A stepper motor at the rear of an actuator needs a watertight housing between two end pieces. Heights in mm from the motor's axis; the customer's mounting plane is at −24.

- Inside: a motor 42 square with 5 mm corner chamfers, its leads rising to 27.
- End pieces: both 57.6 wide and 57.7 high, centred at +5.75; their gasket faces are 116.8 apart.
- Each has a gasket that must be squeezed to 1.15, and a spigot, 51.4 wide, reaching 3 inward. Four notches in the spigot, 3.4 wide, at 14 above and below the centre, run in to 22.3 from the middle; their floors, 1.15 high, are the stops.
- Four M3 screws on a 48 square, same centre, run from end to end and pull about 1 kN each. Water may creep in under their heads.
- Hosed down. 1,500 a year.

The section is the same from end to end, so it is a length of 6063-T6 extrusion, faced at both ends and anodised. Folded sheet would leave a seam to seal.

Its length is 116.8 − 2 × 1.15 = 114.5. The outline matches the end pieces, and its underside is 0.9 above the mounting plane. Walls of 1.5 leave 0.6 under the motor and 12 above it for the leads.

Each screw runs in its own closed 3.6 mm channel in a corner. The gaskets ring the channels, so water that passes a screw head stays in there.

Four ribs, 3 wide, reach in to 22.5 from the middle. In the notches they centre the cover with 0.2 of play, and their ends land on the notch floors. So metal, not the fitter's hand, sets the gaskets' squeeze. About 8.6 mm² of each rib bears 1 kN, or 116 MPa, against a yield of 170.

CAD program (CadQuery, mm):

```python
"""Motor cover."""

import math
import cadquery as cq

AXIS_HEIGHT = 24
COVER_W, COVER_H, COVER_L, COVER_R = 57.6, 57.7, 114.5, 3
COVER_LIFT = 0.9  # over the customer's mounting plane
COVER_Y = COVER_LIFT + COVER_H / 2 - AXIS_HEIGHT  # its middle, over the axis
COVER_WALL = 1.5
COVER_BOSS_R, COVER_FILLET, COVER_HOLE_D = 3.1, 1, 3.6
COVER_RIB_W, COVER_RIB_TIP, COVER_RIB_PITCH = 3, 22.5, 28  # four ribs that centre the cover and stop on metal inside each gasket
TIE_SQUARE = 48
TIES = [(sx * TIE_SQUARE / 2, COVER_Y + sy * TIE_SQUARE / 2) for sx, sy in ((1, 1), (-1, 1), (-1, -1), (1, -1))]


def cover_outline():
    return (
        cq.Workplane("XY", origin=(0, COVER_Y, 0))
        .rect(COVER_W, COVER_H)
        .extrude(COVER_L)
        .edges("|Z")
        .fillet(COVER_R)
    )


def cover_room(wall, boss_r, corner_r):
    """The room inside a wall of the cover's outline, less a boss round each tie screw and the ribs."""
    bosses = (
        cq.Workplane("XY")
        .pushPoints([(x + math.copysign(2 * boss_r, x), y + math.copysign(2 * boss_r, y)) for x, y in TIES])
        .rect(6 * boss_r, 6 * boss_r)
        .extrude(COVER_L)
        .edges("|Z")
        .fillet(boss_r)
    )
    ribs = (
        cq.Workplane("XY", origin=(0, COVER_Y, 0))
        .rarray(COVER_W, COVER_RIB_PITCH, 2, 2)
        .slot2D(COVER_W - 2 * COVER_RIB_TIP, COVER_RIB_W)
        .extrude(COVER_L)
    )
    return (
        cq.Workplane("XY", origin=(0, COVER_Y, 0))
        .rect(COVER_W - 2 * wall, COVER_H - 2 * wall)
        .extrude(COVER_L)
        .cut(bosses)
        .cut(ribs)
        .edges("|Z")
        .filter(
            lambda e: abs(abs(e.Center().x) - COVER_W / 2 + wall) < 1e-4
            or abs(abs(e.Center().y - COVER_Y) - COVER_H / 2 + wall) < 1e-4
        )
        .fillet(corner_r)
    )


# Each tie screw runs in a closed channel that the gaskets ring, so water under its head gets no further.
tie_holes = cq.Workplane("XY").pushPoints(TIES).circle(COVER_HOLE_D / 2).extrude(COVER_L)

result = cover_outline().cut(cover_room(COVER_WALL, COVER_BOSS_R, COVER_FILLET)).cut(tie_holes)
```
